At the inner end of each front wishbone of a patrol robot, a pivot barrel turns on a fixed 16 mm sleeve, 139.8 mm long, clamped between two bulkheads. Flanged acetal bushes, 18 mm outside, 12 mm long and with a flange 24 mm across and 1 mm thick, go into both ends. Two 5 mm arms with 25.2 mm holes are welded round the barrel, their inner faces 55 mm each side of its middle. Over an edge in the path the lower pivot carries 2.6 kN across its axis. It works in spray and grit; 160 are needed a year.

The arms are welded on, so the barrel is S235 tube, 25 mm outside to fit their holes and 18 mm inside for the bushes. That leaves a wall of 3.5 mm, enough to weld to without burning through.

Welding pulls a bore out of round and out of line. The tube is therefore sawn to length first, from 25 × 4 mm stock, and its 17 mm bore is drilled out to 17.7 mm and reamed to 18 mm once the arms are on.

At 137.2 mm, with a 1 mm flange at each end, the pivot is 139.2 mm long and keeps 0.6 mm of play on the clamped sleeve. Lead-ins of 0.5 mm at both ends let the bushes start straight.

The arms sit almost over the bushes, so the load hardly bends the tube. Each bush takes 1.3 kN on 16 × 12 mm, or 6.8 MPa.

The part in OpenSCAD (millimetres):

```openscad
// Wishbone tube, along Z from one end; its middle, from which the arms are placed, lies at z = 68.6.

$fn = 96;

LEAD_IN = 0.5;

BULKHEAD_GAP = 140;
PIVOT_PLAY = 0.8;
BUSH_FLANGE = 1;
PIVOT_TUBE = 25;
PIVOT_BORE = 18;
PIVOT_TUBE_LENGTH = BULKHEAD_GAP - PIVOT_PLAY - 2 * BUSH_FLANGE;
bore = PIVOT_BORE;
length = PIVOT_TUBE_LENGTH;

r = bore / 2;
big = PIVOT_TUBE / 2;
e = LEAD_IN;

// A round piece from its profile of (radius, z).
module turned(profile) {
    rotate_extrude()
        polygon(profile);
}

turned([[r + e, 0], [big, 0], [big, length], [r + e, length], [r, length - e], [r, e]]);
```
